This is the load platform of a tracked carrier: 1500 kg, spread over at least 950 x 600 mm of flat surface, lashed with 50 mm straps.

Heights are below the platform's top, positions from its centre.
- Two 40 mm square tubes, welded underneath at y = ±161 to ±201, carry it.
- The tracks run beneath, out to y = ±350. Their tread is 64 below the top.
- The platform slides 275 toward -x. Its +x end then passes a fixed plate, 254 wide, lying 13 to 21 below the top, and a lid 246 wide whose screw heads are 51 below.
- Two stop bars lie underneath at x = ±282, each with three M6 threads at y = 0 and ±65. Nothing may stand proud on top.

Room: 1180 x 700. Rain, mud, dropped stone. 150 a year.

A folded tray gives a flat top with stiff edges from one sheet: 5 mm S355, laser-cut, six bends, corners welded up. It measures 1070 x 668 mm.

On the smallest area, 950 x 600 mm, the load is 25.8 kPa. Between the tubes the sheet spans 322 mm, which gives about 80 MPa.

The side skirts are 57 mm deep, 7 mm above the tread, and turn inward by 34 mm to stiffen the edge. Three slots of 86 x 21 mm in each take the straps.

The end skirts are 54 mm deep, and sliding shapes them. A slot 260 mm wide, down to 23 mm below the top, lets the fixed plate through with 3 mm at each side and 2 mm below. The +x skirt would hit the lid's screws, so its lower edge is cut back to 42 mm over the lid's width, which clears them by 9 mm.

Six countersunk M6 holes keep the stop bars' screws flush.

The model, in CadQuery:

```python
"""Deck. z runs up from the ground, so the platform's top lies at z = 458; x and y run from its centre."""

import cadquery as cq

PLATE = 5
DECK_L, DECK_W, DECK_Z, DECK_R = 1070, 668, 458, 12
END_SKIRT, SIDE_SKIRT, SKIRT_RETURN = 54, 57, 34
CORNER_GAP = 0.3  # the corners are welded up after bending
SIDE_SLOT, SIDE_SLOT_PITCH, SIDE_SLOT_Z = (86, 21), 112, 429
END_SLOT_W, END_SLOT_Z = 260, 435
RELIEF_W, RELIEF_Z = (292, 252), 416  # lets the front skirt pass over the lid
DECK_SCREW_X, DECK_SCREW_Y, DECK_SINK_D = 282, (-65, 0, 65), 13.5
UP = (True, True, False)

DECK_SCREWS = [(x, y) for x in (-DECK_SCREW_X, DECK_SCREW_X) for y in DECK_SCREW_Y]

x, y, low, edge = DECK_L / 2, DECK_W / 2, DECK_Z - SIDE_SKIRT, PLATE + CORNER_GAP

# top with the side skirts and their returns
sides = (
    cq.Workplane(origin=(0, 0, low))
    .box(DECK_L - 2 * DECK_R, DECK_W, SIDE_SKIRT, centered=UP)
    .edges("|X")
    .fillet(DECK_R)
    .faces("|X")
    .shell(-PLATE)
    .cut(cq.Workplane(origin=(0, 0, low)).box(DECK_L, DECK_W - 2 * SKIRT_RETURN, PLATE, centered=UP))
)

# top with the end skirts
ends = (
    cq.Workplane(origin=(0, 0, DECK_Z - END_SKIRT))
    .box(DECK_L, DECK_W - 2 * DECK_R, END_SKIRT, centered=UP)
    .edges("|Y and >Z")
    .fillet(DECK_R)
    .faces("|Y or <Z")
    .shell(-PLATE)
)

# the skirts run on to the corners
skirts = cq.Workplane(origin=(0, 0, DECK_Z - DECK_R))
side_skirts = (
    skirts.rarray(1, DECK_W - PLATE, 1, 2)
    .rect(DECK_L - 2 * edge, PLATE)
    .extrude(-(SIDE_SKIRT - 2 * DECK_R))
)
end_skirts = (
    cq.Workplane(origin=(0, 0, DECK_Z - DECK_R))
    .rarray(DECK_L - PLATE, 1, 2, 1)
    .rect(PLATE, DECK_W - 2 * edge)
    .extrude(-(END_SKIRT - DECK_R))
)

side_slots = (
    cq.Workplane("XZ", origin=(0, 0, SIDE_SLOT_Z))
    .rarray(SIDE_SLOT_PITCH, 1, 3, 1)
    .slot2D(*SIDE_SLOT)
    .extrude(y, both=True)
)
end_slots = (
    cq.Workplane(origin=(0, 0, END_SLOT_Z))
    .rarray(DECK_L - DECK_R - 3, 1, 2, 1)
    .rect(DECK_R + 3, END_SLOT_W)
    .extrude(DECK_Z - END_SLOT_Z)
)
relief = [(RELIEF_W[0] / 2, DECK_Z - END_SKIRT), (RELIEF_W[1] / 2, RELIEF_Z)]
relief_cut = (
    cq.Workplane("YZ", origin=(x, 0, 0))
    .polyline(relief + [(-u, v) for u, v in relief[::-1]])
    .close()
    .extrude(-PLATE)
)

result = (
    sides.union(ends)
    .union(side_skirts)
    .union(end_skirts)
    .cut(side_slots)
    .cut(end_slots)
    .cut(relief_cut)
    .copyWorkplane(cq.Workplane(origin=(0, 0, DECK_Z)))
    .pushPoints(DECK_SCREWS)
    .cskHole(6.6, DECK_SINK_D, 90)
)
```
